A short pin, fixed for good in a 4 mm steel plate with a 6.2 mm hole, locks the back of a reclining garden chair. On one side of the plate a notched steel bar, 4 mm thick, slides past with 0.4 mm between them, and the pin must run in its 8.4 mm slot and stop in its notches. Both lie in a groove in a bamboo armrest: its wall is 4.4 mm from the plate's face on the bar's side and 1.6 mm from the other face. The notch presses on the pin with up to 615 N, and a side push on the armrest can press either end of it with 594 N. Rain gets in. The yearly need is 4,000.

The groove leaves no room for a nut or a screw head, so the pin is a rivet. Its plain 8 mm head is 4 mm long, runs in the slot with 0.4 mm of play, and ends 0.4 mm short of the groove's wall. On the far side the tail is set to a disc 9 mm across and only 1.2 mm high, again 0.4 mm clear. The walls therefore also stop the pin from working out of the bar.

The 6 mm shank is the weakest section. The notch presses about 2.2 mm from the plate's face, so 615 N gives 1.35 Nm, or 64 MPa in bending, which soft steel carries. A side push lands on the head or the tail, which bear on the plate at up to 30 MPa.

The blank is cold headed in C10C, which is soft enough for the tail to be set without cracking. It is zinc plated before setting.

The part in OpenSCAD (millimetres):

```openscad
// Pawl rivet. Is set in the pawl plate; its head runs in the rack, and the groove's walls keep it there.

$fn = 96;

PLATE = 4;
PAWL_D = 8;
SHANK_D = 6;
RIVET_TAIL = [9, 1.2];
tail_d = RIVET_TAIL[0];
tail_length = RIVET_TAIL[1];
chamfer = 0.3;

module rivet() {
    rotate_extrude()
        polygon([
            // head
            [0, PLATE],
            [PAWL_D / 2 - chamfer, PLATE],
            [PAWL_D / 2, PLATE - chamfer],
            [PAWL_D / 2, 0],
            // shank
            [SHANK_D / 2, 0],
            [SHANK_D / 2, -PLATE],
            // tail
            [tail_d / 2, -PLATE],
            [tail_d / 2, -PLATE - tail_length],
            [0, -PLATE - tail_length]
        ]);
}

rivet();
```
